Belts run between two pulleys on a swinging arm, and fingers and slurry must stay out. This part is half of the cover's rim, above or below the line of centres; two make a rim, so 300 a year.

Take u from the motor pulley's centre along the arm. That pulley is 125.5 over its rim. The other is 185.5, nominally centred at u 538, and adjustable from 510 to 558. The cover may be shifted forward by 10 to follow it.

Depth is measured outward from the outer face of the arm's back plate, which is 12 thick and is cut to suit the rim along its sides, but ends at u −99 and 645. At the rear, the side of the machine's hood stands 3 behind the rim and covers the opening. The pulleys run from 8 to 101. A flat front sheet has its inner face at 106.5. The rim must reach round the back plate's edge.

The cover is hosed down daily and often knocked.

The rim is one strip of 1.5 mm 304, which stands daily washing without paint. It is laser-cut and bent at four corners with an inner radius of 1.5. Straight runs need no forming tool.

From the line of centres it rises at u 655 to 33, slopes to 119 at u 564, runs back to 90 at u −42 and comes down to 26 at u −113. The taper follows the smaller pulley. At u 538 the front slope clears the large pulley by 10. With the pulley at 558 and the cover shifted forward by 10, 3 mm remain.

The strip is 120.5 wide. It starts at the front sheet and ends 2 mm past the back plate's inner face, so the plate's whole edge lies inside the rim. But the plate's front end stops 8.5 short of the rim, or 18.5 with the cover shifted, and the large pulley turns 22 in from the rim's edge, so a finger could reach it. A lip on the rim can't close this gap, because it would catch on the plate as the cover goes on. So the back plate's designer is asked to add a 3 mm steel flat, 35 x 100, behind the plate's front end, from u 630 to 665 and centred on the line of centres. It is to be welded to the plate on 4 mm spacers, which leave 2 mm between it and the rim's edge. The belts mustn't run until the flat is on.

Both ends lie on the line of centres, where two bands meet and are TIG welded. The long outer edges are broken on the grinder, because hands touch them.

The part in CadQuery (millimetres):

```python
"""Guard band, as the upper half; turned over, it is the lower.

x is u, y is the height above the line of centres, and z = 0 is the strip's mid-width, at depth 46.25.
GUARD_Y counts from the machine's middle, where the back plate's outer face is at -302.
"""

import cadquery as cq

GUARD_Y, SKIN = (-410, -288), 1.5
GUARD_HALF = [(655, 33), (564, 119), (-42, 90), (-113, 26)]

GUARD_BAND = [(GUARD_HALF[0][0], 0), *GUARD_HALF, (GUARD_HALF[-1][0], 0)]
GUARD_DEPTH = GUARD_Y[1] - GUARD_Y[0] - SKIN

# The section of a bent sheet from the corners of its outer face; the inner radius is one thickness.
outer = (
    cq.Workplane("XY", origin=(0, 0, -GUARD_DEPTH / 2))
    .polyline(GUARD_BAND)
    .close()
    .extrude(GUARD_DEPTH)
    .edges("|Z and (not <Y)")
    .fillet(2 * SKIN)
)

# The hollow runs out through the open bottom.
hollow = (
    cq.Workplane("XY", origin=(0, 0, -GUARD_DEPTH / 2))
    .polyline([(GUARD_HALF[0][0], -10), *GUARD_HALF, (GUARD_HALF[-1][0], -10)])
    .close()
    .offset2D(-SKIN)
    .extrude(GUARD_DEPTH)
    .edges("|Z and (not <Y)")
    .fillet(SKIN)
)

result = outer.cut(hollow)
```
